We need the upper right flank panel (seen from the front) of a ride-on sweeper, between front shell, rear shell, door and hood. It closes the side and must come off for repairs.

Positions are distance back and height above the floor, in mm. The opening's corners are (461, 749), (394, 934), (980, 1147) and (980, 938). The outer face lies 462 from the machine's centre plane. Above 975 high the neighbouring rear shell leans inward by 10 degrees, and the panel should follow it.

Three frame pillars end 458 from the centre plane, each with an M6 thread, at (507, 826), (677, 888) and (846, 949). Frame tubes start at 366 from the centre plane, so there is depth behind the face.

Expect splashing water, hand knocks and people leaning on it. Volume is 200 a year, in the body's white.

At 200 a year a vacuum-forming tool pays and an injection mould does not, so this is a formed ABS panel, trimmed by router and painted white. The wall is 4 mm, which fits exactly between the pillar ends at 458 and the outer face at 462.

A flat sheet this long would flap between three screws. A return up to 75 mm deep runs all round, stiffens the face and hides the inside at the gaps. The returns have 3 degrees of draft so that the panel leaves the tool. The outer edges are rounded to 8 mm and the corners to 11 mm or more, because the sheet thins at sharp ones.

Above 975 mm the face leans inward by 10 degrees to meet the rear shell. Three 7 mm holes give the M6 screws 1 mm of play for forming tolerance.

The screws alone would not bear a leaning person. They stand in one line, 134 mm below the upper edge, so a push on that edge tips the panel: about 150 N, or 20 N m over the three 19 mm pillar ends, brings the ABS there to its yield of some 40 MPa, and a leaning person easily gives 300 N. So three ABS blocks, 40 mm long and 15 mm high, are glued inside the face with their tops 11 mm below the upper edge, one in the middle and one centred 60 mm from each end. Each reaches to 1 mm from the frame tube that runs along there, 366 from the centre plane, and rests on it when someone leans on the panel. The blocks stand 116 mm above the screws, so 300 N on the edge presses them onto the tube with 300 x 134 / 116 = 350 N and pulls on the screws with only 50 N. On the lower edge, 53 mm below the screws, 300 N makes 16 N m, which the pillar ends bear.

CAD program (build123d, mm):

```python
"""Right side shell."""

import math
from build123d import *

WALL = 4
GAP = 3
SLOPE, SLOPE_Z = 20, 583  # the panel's long edges climb rearward with this slope, which is SLOPE_Z high at 0 back
TRIM = 20  # a forming tool runs this far past the trim line
TAIL_SEAM_Y = 980
DECK_Z = 192
UPPER_SEAM_Y = 490
LEAN_Z, LEAN = 975, 10  # above this the sides lean inward
SIDE_DEEP = 75
PAN_DRAFT = 3
WAIST_RAIL_Z = 55
PILLAR_YS = (560, 740, 920)
REST_YS, REST_Z = (555, 800, 1046), 170.5  # middles of the blocks that rest on the upper frame tube, on the slope
REST_L, REST_H, REST_DEEP = 40, 15, 95  # they end 1 short of the tube, which lies 96 behind the outer face
CUT = Mode.SUBTRACT


def sin(a):
    return math.sin(math.radians(a))


def cos(a):
    return math.cos(math.radians(a))


def tan(a):
    return math.tan(math.radians(a))


def outline(points):
    """A sketch through (x, y) or (x, y, corner radius)."""
    turn = sum(a[0] * b[1] - a[1] * b[0] for a, b in zip(points, [*points[1:], points[0]]))
    with BuildSketch() as shape:
        Polygon(*[p[:2] for p in points][::1 if turn > 0 else -1], align=None)
        for x, y, r in (p for p in points if len(p) > 2):
            fillet(shape.vertices().sort_by_distance((x, y, 0))[0], r)
    return shape.sketch


def bores(places, d, deep=None):
    """Holes along z in the part being built: right through, or so deep each way from their places."""
    with Locations(*places):
        Cylinder(d / 2, 2 * (deep or 1500), mode=CUT)


def pan(points, deep, inset, lean=0):
    """A side panel with a return all round, its face on z = 0; points outline that face."""
    with BuildPart() as panel:
        with BuildSketch(Plane.XY.offset(-deep - TRIM)) as foot:
            add(outline(points))
            offset(amount=(deep + TRIM) * tan(PAN_DRAFT) - inset, kind=Kind.INTERSECTION)
            fillet(foot.vertices(), 16 - inset)
        extrude(amount=deep + TRIM - inset, taper=PAN_DRAFT)
        if lean:
            split(bisect_by=Plane(Pos(0, LEAN_Z) * Rot(-lean, 0, 0)).offset(-inset), keep=Keep.BOTTOM)
        fillet([e for e in panel.edges() if e.bounding_box().min.Z > -deep and not (lean and e.bounding_box().size.Y < 0.01)], 8 - inset)
    return panel.part


def sloped(y, z):
    """Distance back and height of a point that lies y along the slope and z square to it."""
    return y * cos(SLOPE) - z * sin(SLOPE), SLOPE_Z + y * sin(SLOPE) + z * cos(SLOPE)


def slope_z(y, z=0):
    """The height, at a distance y back, of a plane that lies z over the slope."""
    return SLOPE_Z + y * tan(SLOPE) + z / cos(SLOPE)


def side_body(side, inset=0):
    back, top = TAIL_SEAM_Y - GAP - 2, DECK_Z - 3
    return pan([(side * y, z) for y, z in (sloped(UPPER_SEAM_Y + GAP + 1.5, 2), (back, slope_z(back, 2)), (back, slope_z(back, top)), sloped(UPPER_SEAM_Y + GAP + 1.5, top))], SIDE_DEEP, inset, LEAN)


def rests(side):
    """Blocks glued inside the face, drawn as one with it: they run halfway into the wall."""
    with BuildPart() as blocks:
        with Locations(*[Pos(side * sloped(y, REST_Z)[0], sloped(y, REST_Z)[1], -REST_DEEP) * Rot(0, 0, side * SLOPE) for y in REST_YS]):
            Box(REST_L, REST_H, REST_DEEP - WALL / 2, align=(Align.CENTER, Align.CENTER, Align.MIN))
        split(bisect_by=Plane(Pos(0, LEAN_Z) * Rot(-LEAN, 0, 0)).offset(-WALL / 2), keep=Keep.BOTTOM)
    return blocks.part


side = 1

with BuildPart() as shell:
    add(side_body(side))
    split(bisect_by=Plane.XY.offset(-SIDE_DEEP))
    add(side_body(side, WALL), mode=CUT)
    bores([(side * sloped(y, WAIST_RAIL_Z)[0], sloped(y, WAIST_RAIL_Z)[1]) for y in PILLAR_YS], 7)
    add(rests(side))

result = shell.part
```
